- Five-inch propeller for an acrobatic drone; turns clockwise seen from above.
- Thrust 16 N at 31,000 rpm from 0.2 N m of shaft torque.
- Datum: the motor's propeller seat, z up, in mm.
- Seat: 11 across. Shaft: 4.98 through the hub, threaded M5 from z = 5 to 14.
- A flanged lock nut, 11.8 across the flange and 6.8 high, clamps the hub and must sit fully on the thread.
- The motor's bell, 27.8 across, ends 3 below the seat.
- The nearest body post is 70.8 from the axis; the next propeller's axis is 143 away.
- Pilots break them often, so they must be cheap and tough.
- The maker's moulds fill no wall under 1 mm.
- 4,000 a year, without spares.

Cheap and tough means a moulding, and polycarbonate bends before it breaks. Three blades sweep 129.6 mm, 6 mm clear of the post.

The blades are aerofoils with a round nose. Their core is 1.1 mm, just over the mould's limit, and the trailing edge is no thinner. An edge tapered to 0.5 mm would cut drag, but that is half the least wall that the moulds fill. The first mouldings must still show that the edge fills, and a thrust test at 0.2 N m what its drag costs. Pitch is about 4.3 inches between 42 and 59 mm of radius.

Centrifugal pull is highest at the root. Inside 15 mm of radius the blade thickens to nearly 3 mm and joins the hub in a 1 mm fillet. I estimate 285 N per blade; a spin test must confirm the root.

The hub is 7 mm high, which puts the nut's top at 13.8 mm, on the thread. It is 13.6 mm across, so the nut's flange is fully backed, and has 0.7 degrees of draft. Six pockets from below thin its thick wall, so that it cools evenly. The 5 mm bore is reamed to run true.

CAD program (FreeCAD, mm):

```python
"""Propeller CW."""

import math
import FreeCAD as App
import Part
from FreeCAD import Vector

SHAFT_D = 5
HUB_D, HUB_H, HUB_BORE, HUB_DRAFT = 13.6, 7, SHAFT_D, 0.7
HUB_POCKETS, POCKET_R, POCKET_D, POCKET_DEPTH, POCKET_FILLET = 6, 4.65, 1.8, 5, 0.4
BLADES, CAMBER, ROOT_FILLET = 3, 0.04, 1
ROOT_SWELL, ROOT_RUN = 2, 15  # core and trailing edge thicken from this radius inward, so the blade meets the hub with a full section
BLADE_NOSE, BLADE_TAIL = 2, 1.5
BLADE_WALL, ROOT_TAPER = 1.1, 0.6  # the trailing edge is thinner than the core only at the root, and never under the least wall
BLADE = [(4, 4, 4.2, -4.2, 2.8, 3.2), (9, 4.8, 5.3, -5.4, 1.8, 2.5), (15, 5.6, 6.4, -7.4, 0.8, 1.8), (22, 6.1, 6.4, -6.5, 0.9, 1.6),
         (32, 5.7, 6.3, -5, 1.5, 1.5), (42, 4.7, 6, -4.7, 2.1, 1.3), (52, 2.6, 5.3, -5.1, 2.7, 1.2), (59, 0, 4.6, -5.6, 3, 1.1),
         (64.4, -4.4, 3.8, -7, 3.2, 1.1)]


def polar(shape, count, start=0):
    """Copies of a shape, evenly spaced about the z axis."""
    return [shape.rotated(Vector(0, 0, 0), Vector(0, 0, 1), start + i * 360 / count) for i in range(count)]


def camber_point(row, u, rise=0):
    """Point of a blade section at the share u of its chord from the nose, so far above the camber line."""
    x, lead_y, lead_z, trail_y, trail_z, _ = row
    arch = 4 * u * (1 - u) * CAMBER * (lead_y - trail_y)
    return Vector(x, lead_y + u * (trail_y - lead_y), lead_z + u * (trail_z - lead_z) + arch + rise)


def blade_section(row):
    """Aerofoil, thickest at a third of its chord, on a core of the least wall with a round nose and, at the root only, a tapered tail.
    s runs from the trailing edge along the face, round the nose and back over the top."""
    width = row[1] - row[3]
    chord = math.hypot(width, row[2] - row[4])
    root = ROOT_SWELL * max(1 - row[0] / ROOT_RUN, 0)
    wall = BLADE_WALL * chord / width
    core, edge = wall + root, wall + max(root - ROOT_TAPER, 0)

    def thickness(s):
        nose = max(1 - s ** 2 * chord / min(BLADE_NOSE, 0.4 * chord), 0)
        tail = max(1 - (1 - s ** 2) * chord / min(BLADE_TAIL, 0.4 * chord), 0)
        swell = max(row[-1] - core, 0) * 2.6 * (s - s ** 3)
        return math.sqrt(1 - nose ** 2) * (core - (core - edge) * tail ** 2) + swell

    back = [0.18, 0.35, 0.5, 0.65, 0.8, 0.9, 0.96, 1]
    stations = [-s for s in back[::-1]] + [0] + back
    points = [camber_point(row, s ** 2, math.copysign(thickness(abs(s)) / 2, s)) for s in stations]
    aerofoil = Part.BSplineCurve()
    aerofoil.interpolate(Points=points, Parameters=stations)
    return Part.Wire([aerofoil.toShape(), Part.LineSegment(points[-1], points[0]).toShape()])


def make_propeller_ccw():
    blade = Part.makeLoft([blade_section(row) for row in BLADE], True, False, False, 8)
    hub = Part.makeCone(HUB_D / 2, HUB_D / 2 - HUB_H * math.tan(math.radians(HUB_DRAFT)), HUB_H)
    propeller = hub.fuse(polar(blade, BLADES))

    def on_hub(edge):
        return all(math.hypot(p.x, p.y) < HUB_D / 2 for p in edge.discretize(3))

    roots = [e for e in propeller.Edges if isinstance(e.Curve, Part.BSplineCurve) and on_hub(e)]
    propeller = propeller.makeFillet(ROOT_FILLET, roots)

    bore = Part.makeCylinder(HUB_BORE / 2, HUB_H + 2, Vector(0, 0, -1))  # reamed
    pocket = Part.makeCone(POCKET_D / 2, POCKET_D / 2 - 0.1, POCKET_DEPTH)
    pocket = pocket.makeFillet(POCKET_FILLET, [e for e in pocket.Edges if e.BoundBox.ZMin > POCKET_DEPTH - 0.1])
    pocket.translate(Vector(POCKET_R, 0, 0))
    return propeller.cut([bore] + polar(pocket, HUB_POCKETS, 180 / HUB_POCKETS))


other_hand = make_propeller_ccw()

result = other_hand.mirror(Vector(0, 0, 0), Vector(0, 1, 0))
Part.show(result)
```
